A drone's camera tilts inside a ball-shaped turret. Design the tilting housing. Datum: the ball's centre, with the tilt axis running left to right.

- Surroundings: a round well of 61 mm radius; support arms with inner faces 37 mm left and right, joined above the ball by a neck that is hollowed to 59.5 mm radius.
- Camera: 60 × 38 × 36 mm plus a 9 mm lens. It is carried by an 88 mm lid, 4 mm thick, that closes the left side with three 2.2 mm screws 39.5 mm from the axis: one straight behind it, the others 10° ahead of straight above and below.
- Window: glass, 36 mm across and 2 mm thick, in front.
- Tilt motor: 35 mm across, 15 mm long, standing on the right arm; two M2.5 screws 11 mm from the axis hold the housing to it.
- Travel: 45° up to 90° down, limited by a 2.9 mm screw that reaches in from the right arm, 30 mm straight below the axis, to 30.5 mm from the centre.
- Motor torque is only 0.05 N·m, so keep it light. Showers.
- 40 a year.

The shape is a slice of a ball: 58 mm radius leaves 3 mm to the well and 1.5 mm to the arms' neck at any tilt, and 72 mm width leaves 1 mm to each arm. The curved wall is 1.5 mm thick, because the motor has little torque to spare.

The motor is 15 mm long and the arms leave no width for it outside, so the right side has a 38 mm recess with its floor 22 mm from the centre. Two countersunk screws hold that floor to the motor, and an 8 mm hole passes the cable.

The left side opens 88.4 mm wide for the lid, so the camera goes in whole. The lid rests on three bosses only, so the 0.2 mm gap round it would let showers in to the camera. Neutral-cure silicone is therefore spread all round the lid's edge before it is screwed on, and wiped flush, because the arm is only 1 mm away. To reach the camera again, the silicone is cut with a razor blade. In front, the glass is bonded on a ledge round a 32 mm opening.

An arc groove in the right face, 3.6 mm wide and 6 mm deep, takes the stop screw and ends the tilt both ways. Black PA12 is sintered in one piece and left unpainted.

The part in FreeCAD (millimetres):

```python
"""Camera shell. Drum that tilts between the arms: recess for its motor and groove for the stop screw on the right, open on the left for the lid, which is sealed in with silicone."""

import FreeCAD as App
import Part
from FreeCAD import Vector
from math import asin, cos, degrees, radians, sin

X, Y = Vector(1, 0, 0), Vector(0, 1, 0)
GLUE = 0.1
BALL_R = 58
DRUM_HALF = 36
YOKE_IN = 37
TILT_MOTOR = (35, 15)
GIMBAL_HOLE_R = 11
WINDOW_D = 36
WINDOW_X = -52
LID_SCREW_R = 39.5
TILT_RANGE = (-90, 45)
TILT_STOP_R = 30


def polar(r, angle):
    return r * cos(radians(angle)), r * sin(radians(angle))


def peg(at, along, d, length):
    return Part.makeCylinder(d / 2, length, Vector(*at), along)


def sunk(at, along, m, depth):
    """A countersunk screw hole."""
    d, countersink = m + 0.3, round(2.24 * m + 0.1, 1)
    head = Part.makeCone(countersink / 2, d / 2, (countersink - d) / 2, Vector(*at), along)
    return peg(at, along, d, depth + m).fuse(head)


LID_SCREWS = [polar(LID_SCREW_R, a) for a in (0, 100, 260)]
TILT_FACE = YOKE_IN - TILT_MOTOR[1]
GIMBAL_SPOTS = [polar(GIMBAL_HOLE_R, a) for a in (0, 180)]
LID_IN = -DRUM_HALF + 4


def zone(r, y0, y1):
    """The part of a ball between two planes across y."""
    return Part.makeSphere(r, Vector(0, 0, 0), Y, degrees(asin(y0 / r)), degrees(asin(y1 / r)), 360)


def slot_arc(start_angle, end_angle, width, y, depth):
    """A round-ended slot along the stop screw's arc, from y down by depth."""
    def point(r, angle):
        x, z = polar(r, angle)
        return Vector(x, y, z)

    inner, outer = TILT_STOP_R - width / 2, TILT_STOP_R + width / 2
    middle = (start_angle + end_angle) / 2
    start_tip = point(TILT_STOP_R, start_angle) + Vector(*polar(width / 2, start_angle - 90)[:1], 0, polar(width / 2, start_angle - 90)[1])
    end_tip = point(TILT_STOP_R, end_angle) + Vector(*polar(width / 2, end_angle + 90)[:1], 0, polar(width / 2, end_angle + 90)[1])
    arcs = [
        Part.Arc(point(outer, start_angle), point(outer, middle), point(outer, end_angle)),
        Part.Arc(point(outer, end_angle), end_tip, point(inner, end_angle)),
        Part.Arc(point(inner, end_angle), point(inner, middle), point(inner, start_angle)),
        Part.Arc(point(inner, start_angle), start_tip, point(outer, start_angle)),
    ]
    return Part.Face(Part.Wire([a.toShape() for a in arcs])).extrude(Vector(0, -depth, 0))


room = zone(BALL_R - 1.5, LID_IN, DRUM_HALF - 2)
for solid in (peg((0, TILT_FACE - 2.5, 0), Y, TILT_MOTOR[0] + 6, 30), peg((WINDOW_X + 4, 0, 0), -X, WINDOW_D + 5, 20), *[peg((x * 1.12, LID_IN, z * 1.12), Y, 16, 8) for x, z in LID_SCREWS]):
    room = room.cut(solid)

shell = zone(BALL_R, -DRUM_HALF, DRUM_HALF).cut(room)
for solid in (
    peg((0, -50, 0), Y, 88.4, 50 + LID_IN),
    peg((0, TILT_FACE, 0), Y, TILT_MOTOR[0] + 3, 30),
    peg((0, 0, 0), Y, 8, 30),
    peg((WINDOW_X + 2, 0, 0), -X, WINDOW_D + 2 * GLUE, 20),
    peg((0, 0, 0), -X, WINDOW_D - 4, 60),
    *[peg((x, LID_IN, z), Y, 1.8, 9) for x, z in LID_SCREWS],
):
    shell = shell.cut(solid)

play = degrees(0.35 / TILT_STOP_R)
stop_angles = (TILT_RANGE[0] + 270 + play, TILT_RANGE[1] + 270 - play)
shell = shell.fuse(slot_arc(*stop_angles, 6, DRUM_HALF - 1, 6.2)).removeSplitter()
shell = shell.cut(slot_arc(*stop_angles, 3.6, DRUM_HALF, 6))
for x, z in GIMBAL_SPOTS:
    shell = shell.cut(sunk((x, TILT_FACE - 2.5, z), Y, 2.5, 2.5))

result = shell.removeSplitter()
Part.show(result)
```
